We need the plate that closes the motor end of a small screw-driven slide and holds one end of an optional flat dust cover. Measure from the screw's axis and the plate's inner face.

It stands on the base, 28 mm below the axis; the base is 140 mm wide there. Four M5 screws come up through the base, 6 mm outward from the inner face, at 20 and 57.5 mm each side of the axis. The cover lies 31 mm above the axis and takes two M6 screws, 57.5 mm each side. A 10 mm shaft turns through the plate, which has to go on over the shaft's end. Outside, a 45 mm long coupling must fit before the motor plate, 65 mm from the inner face, so stay under 15 mm thick.

The carriage stops short of it, so it carries only the cover. Dry indoor air, 300 a year.

With only a cover to carry, thickness follows from the screws. At 12 mm, an M6 thread in the top edge has 3 mm of metal each side, the M5 screws from below come up in the middle of the foot, and 53 mm stays free for the coupling.

The plate is 140 mm wide like the base and 59 mm high, from the base to the cover. It is milled from 6061-T6 flat bar and anodised. The M6 threads are 12 mm deep and the M5 threads 10 mm, all blind.

A 32 mm opening leaves 11 mm of air around the shaft, so the plate slides on from the motor side without touching it. The inner M5 holes still clear that opening, and 12 mm of metal remains under it. The top corners have 3 mm chamfers.

CAD program (build123d, mm):

```python
"""Drive end plate."""

import math
from build123d import *

PITCH = {2: 0.4, 3: 0.5, 4: 0.7, 5: 0.8, 6: 1, 8: 1.25}
SHORT_TAP = {3: 6, 4: 8, 5: 10, 6: 12}  # depth of a blind thread
RUN_OUT = 3  # pitches that the drill goes past a blind thread
POINT = 140  # drill point
BASE_W = 140
FLOOR = 17  # thickness of the base under the plate
AXIS = 45  # height of the screw
PLATE_T = 12
FOOT_Y = 20
PLATE_TOP = 76
PLATE_CHAMFER = 3
PLATE_HOLE_Y = 57.5  # M6
PLATE_SCREW_Y = (-PLATE_HOLE_Y, -FOOT_Y, FOOT_Y, PLATE_HOLE_Y)
SHAFT_WAY = 32
SIDES = (1, -1)


def blind_hole(d, depth, core, drilled):
    """Runs down from z = 0: d wide to depth, then as the drill left it."""
    tip = core / 2 / math.tan(math.radians(POINT / 2))
    with BuildPart() as hole:
        with BuildSketch(Plane.XZ):
            Polygon((0, 0), (0, -drilled - tip), (core / 2, -drilled), (core / 2, -depth), (d / 2, -depth), (d / 2, 0), align=None)
        revolve(axis=Axis.Z)
    return hole.part


def tapped_hole(d, depth=None):
    depth = depth or SHORT_TAP[d]
    return blind_hole(d, depth, d - PITCH[d], depth + RUN_OUT * PITCH[d])


def facing(at, normal):
    return Plane(origin=at, z_dir=normal).location


def end_plate():
    with BuildPart() as plate:
        with BuildSketch() as face:
            with Locations((0, FLOOR - AXIS)):
                Rectangle(BASE_W, PLATE_TOP - FLOOR, align=(Align.CENTER, Align.MIN))
            chamfer(face.vertices().group_by(Axis.Y)[-1], PLATE_CHAMFER)
        extrude(amount=PLATE_T)
        with Locations([facing((side * PLATE_HOLE_Y, PLATE_TOP - AXIS, PLATE_T / 2), (0, 1, 0)) for side in SIDES]):
            add(tapped_hole(6), mode=Mode.SUBTRACT)
        with Locations([facing((y, FLOOR - AXIS, PLATE_T / 2), (0, -1, 0)) for y in PLATE_SCREW_Y]):
            add(tapped_hole(5), mode=Mode.SUBTRACT)
    return plate.part


with BuildPart() as plate:
    add(end_plate())
    Hole(SHAFT_WAY / 2)

result = plate.part
```
